- Stiffens the corner where a portal leg meets the bolted flange on its top, on the leg's outer side.
- Datum: the corner between the leg's outer face and the flange's underside.
- Leg: 550 mm square tube with a 12 mm wall and corners of 40 mm radius.
- Flange: 30 mm thick, standing 35 mm out from the leg's face.
- Two are used on each leg, 220 mm either side of its middle.
- Load: the beam's end moment pulls on the flange's outer edge with about 20 kN, shared by the two.
- Nothing else is near below the flange.
- 160 a year.

Only 35 mm of flange stands out here, so the rib is narrow: it reaches 33 mm out from the leg, which keeps it 2 mm inside the edge. It runs 270 mm down the leg, so the 10 kN that each rib takes enters the wall over a long weld and not at one spot.

It is 12 mm S235 plate, as thick as the leg's wall, cut by laser with no further machining. At 220 mm from the middle it still stands on the tube's flat, which ends at 235 mm.

The outline tapers from 33 mm at the top to 12 mm at the foot, so the stiffness fades out and doesn't stop at a hard step. Both ends keep a blunt 12 mm edge, since a sharp tip would burn away in welding.

The weld between leg and flange runs through the inner corner. A square corner would ride on a 12 mm fillet and hold the rib 6 mm off both faces, so it is cut off by 15 x 15 mm, which clears a fillet weld with legs of up to 12 mm. That leaves 18 mm along the flange, and 18 x 12 mm carries the 10 kN at 46 N/mm², which is little for S235.

CAD program (CadQuery, mm):

```python
"""Side rib."""

import cadquery as cq

RIB_T = 12
RIB_H = 270
RIB_TIP = 12
SIDE_RIB_W = 33
WELD_CUT = 15  # off the inner corner, clear of the weld between leg and flange
EDGE_BREAK = 0.3  # chamfer on all the cut edges

outline = [
    (0, -WELD_CUT),
    (WELD_CUT, 0),
    (SIDE_RIB_W, 0),
    (SIDE_RIB_W, -RIB_TIP),
    (RIB_TIP, -RIB_H),
    (0, -RIB_H),
]

result = (
    cq.Workplane("XZ")
    .polyline(outline)
    .close()
    .extrude(RIB_T / 2, both=True)
    .faces("|Y")
    .edges()
    .chamfer(EDGE_BREAK)
)
```
